Gloved fingers press three keys on a surveying instrument in rain and at -20 °C. One flexible piece must pass the push to the switches and keep water out. We need 2,000 a year.

- It lies between a panel and a circuit board, 4.9 mm apart. Take the board's face as datum.
- The panel is 2.3 mm thick. Its three openings are 10.6 x 7.6 mm, at 13.5 mm pitch in a row.
- A rib behind the panel encloses a space of about 41.5 x 11.5 mm round the openings.
- Under each opening's centre is a switch, 5.2 mm square and 2 mm high, that works at 1.6 N.
- Screws near the board's edges provide the clamping, so the piece mustn't push the board away over its whole area.

Silicone stays soft at -20 °C, and a single pressed sheet leaves no joint between the keys. The mat measures 41.4 x 11.4 mm, to drop inside the rib.

Only the rim is squeezed, through a bead. It is 1 mm wide and stands 0.6 mm above the 4.9 mm space, so the seal is tight while the load on the board stays low.

Each key is 10 x 7 mm and, once clamped, stands 1.2 mm proud of the panel. It hangs on a web 0.4 mm thick and about 1 mm wide, which bends as the key goes down. A 3.5 mm plunger ends 2.7 mm above the board, 0.7 mm from the switch. The wall under the bead is of the same silicone, 4.9 mm high and 1.2 mm wide, so it takes about 0.5 of the 0.6 mm squeeze. The webs sink with it, by up to 0.5 mm, which leaves about 0.2 mm to the switch. If the plungers ended at 2.2 mm, clamping the mat would set them on the switches. The keys sink too, so they are moulded 1.7 mm proud. Moulded at 1.2 mm, they would be left with 0.7 mm, and a gloved finger might meet the panel before the switch works. Walls of 1.5 mm between the keys support the sheet.

The part in FreeCAD (millimetres):

```python
"""Key mat. Three keys on one sheet, whose rim is trapped between the panel and the board; its back lies on z = 0."""

import math
import FreeCAD as App
import Part
from FreeCAD import Vector


def lean(length, degrees=1.0):
    """What a draft adds over a length."""
    return length * math.tan(math.radians(degrees))


SHELL_WALL = 2.3
PANEL_Y = -74
KEY_SIZE = (10, 7)
KEY_PITCH = 13.5
KEY_ROW, MAT_RIM, MAT_BEAD = (2 * KEY_PITCH + KEY_SIZE[0], KEY_SIZE[1]), 2.2, (1, 0.6)  # width and height of the bead on the rim, which alone is squeezed
MAT_SINK = 0.5  # the wall under the bead gives so much when clamped; keys and plungers are moulded higher by it
DISPLAY_BOARD_Y = -66.8


def wire(outline, height=0):
    """A rectangle (u0, u1, v0, v1, radius) of lines and tangent arcs."""
    u0, u1, v0, v1, radius = outline
    centres = [
        (u1 - radius, v0 + radius, -90),
        (u1 - radius, v1 - radius, 0),
        (u0 + radius, v1 - radius, 90),
        (u0 + radius, v0 + radius, 180),
    ]
    marks = []
    for u, v, start in centres:
        angles = [math.radians(start + turn) for turn in (0, 45, 90)]
        marks.append([Vector(u + radius * math.cos(a), v + radius * math.sin(a), height) for a in angles])
    edges = []
    for mark, following in zip(marks, marks[1:] + marks[:1]):
        edges.append(Part.Arc(*mark).toShape())
        edges.append(Part.LineSegment(mark[-1], following[0]).toShape())
    return Part.Wire(edges)


def inset(outline, by):
    """The same outline, drawn further in."""
    u0, u1, v0, v1, radius = outline
    return u0 + by, u1 - by, v0 + by, v1 - by, radius - by


def tower(outline, levels):
    """A drafted body: the outline at each level (height, inset)."""
    return Part.makeLoft([wire(inset(outline, by), height) for height, by in levels], True, True)


def post(tip, d, length, draft=1.0):
    """A round boss, d across at its tip, that reaches up from there and grows by its draft."""
    return Part.makeCone(d / 2, d / 2 + lean(length, draft), length, tip)


def around(centre, size, more=0.0, radius=1.0):
    return (centre[0] - size[0] / 2 - more, centre[0] + size[0] / 2 + more,
            centre[1] - size[1] / 2 - more, centre[1] + size[1] / 2 + more, radius + more)


deep, rim = DISPLAY_BOARD_Y - PANEL_Y - SHELL_WALL, around((0, 0), KEY_ROW, MAT_RIM, 0.5)
mat = Part.Face(wire(rim)).extrude(Vector(0, 0, deep + MAT_BEAD[1]))
mat = mat.cut(Part.Face(wire(inset(rim, MAT_BEAD[0]), deep)).extrude(Vector(0, 0, MAT_BEAD[1])))
for k in (-1, 0, 1):
    key = tower(around((k * KEY_PITCH, 0), KEY_SIZE, 0, 1.5), [(deep, 0), (deep + SHELL_WALL + MAT_SINK + 0.8, 0.1), (deep + SHELL_WALL + MAT_SINK + 1.2, 0.5)])
    pocket = tower(around((k * KEY_PITCH, 0), KEY_SIZE, 1, 0.5), [(0, 0), (deep - 0.4, 0.1)])
    plunger = post(Vector(k * KEY_PITCH, 0, 2.2 + MAT_SINK), 3.5, deep - 2.3 - MAT_SINK, 3)
    mat = mat.fuse(key).cut(pocket).fuse(plunger)

result = mat.removeSplitter()
Part.show(result)
```
